A lead-acid traction battery stands in a welded steel case, which needs its two long walls. The battery gives off hydrogen, so fresh air must enter level with the cells' tops: 460 cm² free over both walls together.

Measure heights from the case's floor. The end plates' inner faces are 808 apart. The lid closes at 640. The cells' tops are at 571.5. The block of cells is 288 wide with a liner of 1.5 on each side, and the case may be 300 wide outside. Strip louvres, 785 long, will be welded outside to keep spray off the openings. The cells' weight rests on the floor, not on the walls. There are two walls to a truck, 80 a year.

Between the liner and the outer limit there are 4.5 mm for each wall. I use 3 mm S235 sheet, which leaves the cells some play and still welds easily to the floor and the end plates. Each wall is a flat piece, 808 × 640.

The air needs 230 cm² in each wall, above 571.5 and below the lid. Fifteen slots of 145 × 11 give 15 × 15.7 = 235. They stand in three rows of five at heights of 580, 600 and 620, so the lowest edge is at 574.5, just over the cells. Long rows suit the strip louvres: a row spans 777, which one strip of 785 covers. Webs of 9 between the rows leave room to weld a strip above each.

Laser cutting makes outline and slots in one pass, and the case is painted after welding.

The part in OpenSCAD (millimetres):

```openscad
// Case side.

$fn = 96;

CASE = [820, 300];
CASE_H = 640;
CASE_SIDE_T = 3;
CASE_END_T = 6;
// EN 62485-3 asks 460 cm2 in and out at 12.5 A: 30 slots in the sides, 32 in the lid
CASE_VENT = [145, 11];
CASE_VENT_PITCH = [158, 22, 20];
SIDE_VENT_Z = 600;

function row(count, pitch, middle = 0) =
    [for (k = [0 : count - 1]) middle + pitch * (k - (count - 1) / 2)];

SIDE_VENT_ZS = row(3, CASE_VENT_PITCH[2], SIDE_VENT_Z);
SIDE_VENTS = [for (x = row(5, CASE_VENT_PITCH[0]), z = SIDE_VENT_ZS) [x, z]];

// A slot with round ends, by its overall length and width.
module slot(size) {
    hull()
        for (x = row(2, size[0] - size[1]))
            translate([x, 0])
                circle(d = size[1]);
}

linear_extrude(height = CASE_SIDE_T)
    difference() {
        translate([CASE_END_T - CASE[0] / 2, 0])
            square([CASE[0] - 2 * CASE_END_T, CASE_H]);
        // the air comes in level with the cells' lids
        for (p = SIDE_VENTS)
            translate(p)
                slot(CASE_VENT);
    }
```
